A toy car's top cover has two screws in its flat face, and the buyer wants them out of sight behind a plate that can carry a print.

- The cover's face is flat under the plate; positions count from its centre. Ribs 0.5 mm high cross the rest of it and stop 0.2 mm from the plate's edge.
- Screw recesses, 5.4 mm across, lie at (±13, 0).
- Four plain holes, 2.5 mm across and 3.6 mm deep, lie at (±18, ±11). Nothing else holds the plate.
- The flat face leaves 50 mm of length and 60 mm of width.
- It is pushed on by hand at the end of assembly and stays on for good. If a child can grip it, it must hold against 67 N.
- Indoor use, 100,000 a year.

A flat plate with pegs is enough: 46 × 43 mm with stepped corners and 1.8 mm thick, moulded in ABS in a plain two-plate tool. It covers both screw recesses and leaves a flat face for the print. The pegs are thicker than the plate, so a shallow sink can show over each of them; fine print should keep clear of those four spots.

The edge leans in by 6 degrees, so fingers find little to pull on.

The pegs are 2.59 mm across in 2.5 mm holes, a press of 0.045 mm a side. Four flutes in each peg leave the plastic room to give, which eases the push by hand. The press is still 3.6% of the hole, more than ABS takes elastically, so that push has to be tested too. Each peg is 3.4 mm long, a little shorter than its hole, and its tip tapers to find the hole.

A pull of 67 N at the middle would put 17 N on each peg. At a long edge it tips the plate about the opposite edge, and the two nearer pegs take about 40 N each: 67 × 43 × 32.5 / (2 × (32.5² + 10.5²)). Whether the press holds that has to be tested on mouldings, with the pull at an edge, since it depends on hundredths of a millimetre.

The part in FreeCAD (millimetres):

```python
"""Badge. The cover's face, on which the plate lies, is at z = 22.5; the pegs point down from it."""

import FreeCAD as App
import Part
from FreeCAD import Vector
from math import radians, tan

TUB_Z = 18.5
COVER_Z = 22.5
BADGE = [(23, 16.5), (17.5, 16.5), (13, 21.5)]  # a quarter of its outline
BADGE_T, BADGE_PEG_AT, BADGE_PEG_D = 1.8, (18, 11), 2.5


def lean(height, draft):
    return abs(height) * tan(radians(draft))


def four(x, y):
    return [(x, y), (-x, y), (-x, -y), (x, -y)]


def mirrored(half):
    """A closed outline from its half on one side of the first axis."""
    return [*half, *((u, -v) for u, v in reversed(half))]


def inset(points, by):
    """A counterclockwise polygon with every side moved inward."""
    moved = []
    for a, b, c in zip([points[-1], *points], points, [*points[1:], points[0]]):
        m, n = (Vector(p[1] - q[1], q[0] - p[0], 0).normalize() for p, q in ((a, b), (b, c)))
        corner = Vector(b[0], b[1], 0) + (m + n) * (by / (1 + m.dot(n)))
        moved.append((corner.x, corner.y))
    return moved


def polygon_face(points):
    return Part.Face(Part.makePolygon([*points, points[0]]))


def prism(points, z0, z1, draft):
    """A polygon at z0 that narrows toward z1 by its draft."""
    a = [Vector(x, y, z0) for x, y in points]
    b = [Vector(x, y, z1) for x, y in inset(points, lean(z1 - z0, draft))]
    sides = [[a[k - 1], a[k], b[k], b[k - 1]] for k in range(len(a))]
    return Part.Solid(Part.Shell([polygon_face(f) for f in (a[::-1], *sides, b)]))


def turned(points):
    """A profile of r and z, revolved about z."""
    profile = polygon_face([Vector(r, 0, z) for r, z in points])
    return profile.revolve(Vector(0, 0, 0), Vector(0, 0, 1), 360)


def badge_outline():
    quarter = [*BADGE, *((-x, y) for x, y in reversed(BADGE))]
    return mirrored(quarter)


plate = prism(badge_outline(), COVER_Z, COVER_Z + BADGE_T, draft=6)

# fluted pegs, pressed into the cover
peg = turned([(0, COVER_Z), (BADGE_PEG_D / 2 + 0.045, COVER_Z), (BADGE_PEG_D / 2 + 0.045, COVER_Z - 2.9), (BADGE_PEG_D / 2 - 0.3, COVER_Z - 3.4), (0, COVER_Z - 3.4)])
flute = Part.makeCylinder(0.4, COVER_Z - TUB_Z, Vector(BADGE_PEG_D / 2 + 0.15, 0, TUB_Z))
peg = peg.cut([flute.rotated(Vector(0, 0, 0), Vector(0, 0, 1), angle) for angle in (0, 90, 180, 270)])

badge = plate.multiFuse([peg.translated(Vector(x, y, 0)) for x, y in four(*BADGE_PEG_AT)])

result = badge.removeSplitter()
Part.show(result)
```
